- Job: carries a robot's forearm reducer on the front of the elbow and encloses its belt drive.
- Datum: forearm axis; z = 0 on the elbow's front face, counting forward; y up.
- Elbow: flat face with 6 mm dowels at (±62.96, −2.20), standing 8 mm out.
- Reducer: body 74 mm across from z = 28.5 to 54; flange 95 mm across and 8 thick from z = 54, with twelve holes for M3 on 84 mm.
- Belt pulleys: 46 mm across on the axis and 33 mm at y = 53.6, both with rims reaching z = 12. A hub 38 mm across joins the first to the reducer. A fitter must be able to see and pluck the belt.
- In front, a flange 110 mm across turns from z = 85. A seal, 85 × 100 × 7, runs on its neck.
- Tilting moment from arm and payload: 160 N m.
- Paint mist outside, 10 kPa of purge air inside. Yearly need: 300.

The shape is a stepped barrel with a lobe over the motor's pulley. Milled from solid, most of the block would become chips, so I cast it in A356 and machine the fits.

The barrel ends at z = 84, 1 mm short of the turning flange. From the front it is bored 100 mm for the seal, 97 mm past the reducer's flange and 74 mm for its body. All three come from one set-up, so seal and reducer share an axis. About 6 mm of wall is left round the seal.

The foot is 140 mm across and 36 mm thick. Of its twelve M5 screws, ten stand on a 128 mm circle. Under 160 N m the worst of these sees 4 × 160 / (10 × 0.128) = 500 N. One dowel enters a round hole and the other a slot, so their spacing can't bind.

The belt's room clears the small pulley by 3 mm. A threaded hole in the right side, closed by a plug, shows the belt's span. A notch on the front rim marks zero.

The part in build123d (millimetres):

```python
"""Collar."""

import math
from collections import namedtuple
from functools import cache
from build123d import *

J4_RISE = 30  # the forearm's axis over the elbow's
DRAFT = 1.2  # on the walls of sand castings
STOCK = 3  # on machined faces of castings
LEAD = 0.5  # lead-in chamfers
DRILL_POINT = 0.3  # the length of a 118 degree point, as a share of the drill
FIT = 0.04  # the slot for the first dowel is so much wider than the dowel
GASKET = 1
Metric = namedtuple("Metric", "pitch drill clear head counterbore socket")
METRIC = {3: Metric(0.5, 2.5, 3.4, 5.5, 6, 2.5), 4: Metric(0.7, 3.3, 4.5, 7, 8, 3), 5: Metric(0.8, 4.2, 5.5, 8.5, 10, 4), 6: Metric(1, 5, 6.6, 10, 11, 5),
          8: Metric(1.25, 6.8, 9, 13, 14, 6), 10: Metric(1.5, 8.5, 11, 16, 18, 8), 12: Metric(1.75, 10.2, 13.5, 18, 20, 10), 16: Metric(2, 14, 18, 24, 30, 0)}
Seat = namedtuple("Seat", "plane d depth lead", defaults=[LEAD])
Port = namedtuple("Port", "plane d pitch depth spot height run", defaults=[0, 0, 0])
Screws = namedtuple("Screws", "plane spots m grip length sunk through wide head", defaults=[0, 0, 0, "cap"])
FLAT_HEAD_D = 2.24
Pins = namedtuple("Pins", "plane spots d length")
PIN_FLOAT = 0.5  # in the piece that is put over a pair of dowels, the first has a slot that points at the second: so much room each way
Tick = namedtuple("Tick", "plane ends depth")
TICK_W = 2.5


def at_x(x, y=0, z=0, way=1):
    return Plane((x, y, z), x_dir=(0, way, 0), z_dir=(way, 0, 0))


def at_y(y, x=0, z=0, way=-1):
    return Plane((x, y, z), x_dir=(-way, 0, 0), z_dir=(0, way, 0))


def at_z(z, x=0, y=0, way=1):
    return Plane((x, y, z), x_dir=(way, 0, 0), z_dir=(0, 0, way))


def flipped(plane):
    return Plane(plane.origin, x_dir=-plane.x_dir, z_dir=-plane.z_dir)


def within(feature, plane):
    """The same feature in the coordinates of a piece that stands on that plane."""
    return feature._replace(plane=Plane(plane.location.inverse() * feature.plane.location))


def polar(r, angle, x=0, y=0):
    return x + r * math.cos(math.radians(angle)), y + r * math.sin(math.radians(angle))


def ring(pcd, count, start=0):
    return [polar(pcd / 2, start + 360 * k / count) for k in range(count)]


def turned_over(outline):
    """An outline as it is seen from the other side."""
    return [(-x, y, r) for x, y, r in outline[::-1]]


def normals(outline):
    """An outline is a belt round circles (x, y, r), anticlockwise. These are the outward angles of its straight runs."""
    return [math.degrees(math.atan2(b[1] - a[1], b[0] - a[0]) - math.acos((a[2] - b[2]) / math.dist(a[:2], b[:2]))) for a, b in zip(outline, outline[1:] + outline[:1])]


def inset(outline, by, least=2):
    """The outline moved inward; no corner becomes sharper than least."""
    if len(outline) == 1:
        return [(*outline[0][:2], outline[0][2] - by)]
    out, n = [], normals(outline)
    for k, (x, y, r) in enumerate(outline):
        half, short = (n[k] - n[k - 1]) % 360 / 2, max(least - (r - by), 0)
        out.append((*polar(-short / math.cos(math.radians(half)), n[k - 1] + half, x, y), least) if short else (x, y, r - by))
    return out


def shape_of(outline):
    """The face inside an outline."""
    if len(outline) == 1:
        return Face(Wire.make_circle(outline[0][2], Plane(origin=outline[0][:2])))
    edges, n = [], normals(outline)
    for k, (x, y, r) in enumerate(outline):
        after = outline[(k + 1) % len(outline)]
        edges.append(Edge.make_three_point_arc(*(polar(r, n[k - 1] + (n[k] - n[k - 1]) % 360 * f, x, y) for f in (0, 0.5, 1))))
        edges.append(Edge.make_line(polar(r, n[k], x, y), polar(after[2], n[k], *after[:2])))
    return Face(Wire(edges))


def slab(plane, outline, height, draft=0, edge=0):
    """An outline raised from a plane, with draft and a rounded top edge. A negative height goes the other way."""
    if height < 0:
        plane, outline, height = flipped(plane), turned_over(outline), -height
    with BuildPart() as block:
        extrude(shape_of(outline), amount=height, taper=draft)
        if edge:
            fillet(block.faces().sort_by(Axis.Z)[-1].edges(), edge)
    return block.part.moved(plane.location)


def half_section(points):
    """The sketch of a round body: corners (r, z), or (r, z, fillet radius)."""
    with BuildSketch(Plane.XZ) as sketch:
        Polygon(*(p[:2] for p in points), align=None)
        for r, z, *rounding in points:
            if rounding:
                fillet(sketch.vertices().sort_by_distance((r, z, 0))[0], rounding[0])
    return sketch.sketch


def round_body(plane, points):
    with BuildPart() as body:
        revolve(half_section(points), Axis.Z)
    return body.part.moved(plane.location)


def rod(plane, d, length):
    return Solid.make_cylinder(d / 2, abs(length), plane if length > 0 else flipped(plane))


def seat_cut(seat):
    r = seat.d / 2
    mouth = [(r, -seat.lead), (r + seat.lead, 0)] if seat.lead else [(r, 0)]
    return round_body(seat.plane, [(0, 0), (0, -seat.depth), (r, -seat.depth), *mouth])


def thread_depth(screws):
    return screws.through or math.ceil(screws.length - screws.grip + 1.5 * METRIC[screws.m].pitch)


def drill_depth(screws):
    return screws.through or thread_depth(screws) + 2 * METRIC[screws.m].pitch


def spots_of(screws, lift=0):
    return [screws.plane.location * Pos(x, y, lift) for x, y in screws.spots]


def cut(*tools):
    """Takes these solids from the piece that is being built."""
    add(list(tools), mode=Mode.SUBTRACT)


def faced(plane, size=1000):
    """All that lies over a machined face."""
    return Solid.make_box(size, size, size / 2, plane.shift_origin(plane.from_local_coords((-size / 2, -size / 2))))


def tapped(*sets):
    for s in sets:
        deep, drill = thread_depth(s), METRIC[s.m].drill / 2
        foot = [(0, -deep)] if s.through else [(drill, -deep), (drill, -drill_depth(s)), (0, -drill_depth(s))]
        hole = round_body(Plane.XY, [(0, 0), (s.m / 2, 0), (s.m / 2, -deep), *foot])
        cut(*(hole.moved(spot) for spot in spots_of(s)))


def cleared(*sets):
    for s in sets:
        r, big, top = METRIC[s.m].clear / 2, (s.wide or METRIC[s.m].counterbore) / 2, s.grip + s.sunk
        cone = FLAT_HEAD_D * s.m / 2
        seat = [(r, top - cone + r), (cone, top)] if s.head == "flat" else [(r, s.grip), *([(big, s.grip), (big, top)] if s.sunk else [])]
        hole = round_body(Plane.XY, [(0, -GASKET), (r, -GASKET), *seat, (0, top)])
        cut(*(hole.moved(spot) for spot in spots_of(s)))


def ported(*ports):
    cut(*(rod(p.plane.offset(1), p.d, -p.depth - 1) for p in ports))
    if spots := [rod(p.plane, p.spot, p.height) for p in ports if p.spot]:
        cut(*spots)
    for plane, d, run in ((p.plane, p.d - p.pitch, p.run) for p in ports if p.run):
        cut(round_body(plane, [(0, 0), (d / 2, 0), (d / 2, -run), (0, -run - DRILL_POINT * d)]))


def pin_depth(pins):
    return pins.length / 2 + 0.5


def doweled(pins):
    cut(*(rod(Plane(spot), pins.d, 2 * pin_depth(pins)) for spot in spots_of(pins, -pin_depth(pins))))


def slot_and_hole(pins):
    """What goes over a pair of dowels: the outline of the first one's slot, and the second dowel alone."""
    slotted, held = (Vector(spot) for spot in pins.spots)
    ends = [slotted + (held - slotted).normalized() * way * PIN_FLOAT for way in (-1, 1)]
    return [(end.X, end.Y, (pins.d + FIT) / 2) for end in ends], pins._replace(spots=pins.spots[1:])


def located(pins):
    slot, hole = slot_and_hole(pins)
    cut(slab(pins.plane, slot, pin_depth(pins)))
    doweled(hole)


def ticked(tick):
    cut(slab(tick.plane, [(*end, TICK_W / 2) for end in tick.ends], -tick.depth))


def rim_tick(plane, r, angle, depth):
    """A notch in the edge of a round face."""
    return Tick(plane, [polar(r, angle), polar(r + 3, angle)], depth)


Reducer = namedtuple("Reducer", "flange_d flange_t body_d back front out_d out bore")
J4_UNIT = Reducer(95, 8, 74, -25.5, 16, 62, 19, 27)
Lip = namedtuple("Lip", "d od w")
J4_SEAL = Lip(85, 100, 7)
PLUG_D = 10
PLUG_PITCH = 1


def lean(height):
    return height * math.tan(math.radians(DRAFT))


BELT_PITCH = 3
SMALL_TEETH = 30
BIG_TEETH = 44
J4_BELT_TEETH = 73


def pitch_radius(teeth):
    return teeth * BELT_PITCH / (2 * math.pi)


def centres(belt, small, big):
    """The distance at which a belt of so many teeth is taut."""
    c, step = belt * BELT_PITCH / 2, pitch_radius(big) - pitch_radius(small)
    for _ in range(20):
        a = math.asin(step / c)
        c = ((belt - (small + big) / 2) * BELT_PITCH / 2 - a * step) / math.cos(a)
    return c


J4_CENTRES = centres(J4_BELT_TEETH, SMALL_TEETH, BIG_TEETH)
COLLAR_PLANE = at_y(-76, z=J4_RISE)
COLLAR_R, LOBE_R, COLLAR_FLANGE, COLLAR_BARREL_R, COLLAR_L = 70, 34, 36, 57, 84
SIGHT_PORT = Port(at_x(-61, COLLAR_PLANE.origin.Y - 8.5, J4_RISE + 27, -1), PLUG_D, PLUG_PITCH, 28, 13, 8)  # to see and pluck the middle of the belt's right span
BELT_ROOM = [([(0, 0, 46)], 28), ([(0, 0, 26), (0, J4_CENTRES, 19.5)], 20)]  # outline, depth
J4_PLANE = COLLAR_PLANE.offset(54)
J4_SEAL_SEAT = Seat(at_z(COLLAR_L), J4_SEAL.od, J4_SEAL.w + 1)
J4_MOUTH = Seat(at_z(COLLAR_L - J4_SEAL_SEAT.depth), J4_UNIT.flange_d + 2, COLLAR_L - J4_SEAL_SEAT.depth - 54, 0)
J4_SEAT = Seat(at_z(54), J4_UNIT.body_d, 54 - BELT_ROOM[0][1])
COLLAR_SCREWS = Screws(COLLAR_PLANE, [polar(64, 90 + s * a) for s in (-1, 1) for a in (50, 78, 106, 134, 162)] + [(s * 26.5, J4_CENTRES + 5) for s in (-1, 1)], 5, 31, 40, sunk=5, through=24, wide=13)
COLLAR_PINS = Pins(COLLAR_PLANE, [polar(63, 90 + s * 92) for s in (-1, 1)], 6, 16)
J4_CASE_SCREWS = Screws(J4_PLANE, ring(84, 12), 3, J4_UNIT.flange_t, 14)
COLLAR_TICK = rim_tick(J4_SEAL_SEAT.plane, COLLAR_BARREL_R - lean(COLLAR_L - COLLAR_FLANGE), 270, 6)


@cache
def collar_skin():
    with BuildPart() as skin:
        add(slab(at_z(-STOCK), [(0, 0, COLLAR_R)], COLLAR_FLANGE + STOCK, DRAFT, 1.5))
        add(slab(at_z(-STOCK), [(0, J4_CENTRES, LOBE_R)], COLLAR_FLANGE + STOCK - 0.5, DRAFT, 8))
        add(slab(at_z(COLLAR_FLANGE - 1), [(0, 0, COLLAR_BARREL_R)], COLLAR_L + STOCK - COLLAR_FLANGE + 1, DRAFT))
    return skin.part


@cache
def collar_room():
    with BuildPart() as room:
        add([slab(at_z(-STOCK), inset(outline, 2), depth) for outline, depth in BELT_ROOM])
        add([rod(at_z(0), J4_SEAT.d - 2 * STOCK, COLLAR_L), rod(at_z(COLLAR_L + STOCK), J4_MOUTH.d - 2 * STOCK, J4_SEAT.plane.origin.Z - COLLAR_L)])
    return room.part


with BuildPart() as collar:
    add(collar_skin())
    cut(collar_room())
    cut(faced(at_z(0, way=-1)), faced(J4_SEAL_SEAT.plane))
    for outline, depth in BELT_ROOM:
        cut(slab(at_z(0), outline, depth))
    for seat in (J4_SEAL_SEAT, J4_MOUTH, J4_SEAT):
        cut(seat_cut(seat))
    cleared(within(COLLAR_SCREWS, COLLAR_PLANE))
    tapped(within(J4_CASE_SCREWS, COLLAR_PLANE))
    located(within(COLLAR_PINS, COLLAR_PLANE))
    ported(within(SIGHT_PORT, COLLAR_PLANE))
    ticked(COLLAR_TICK)

result = collar.part
```
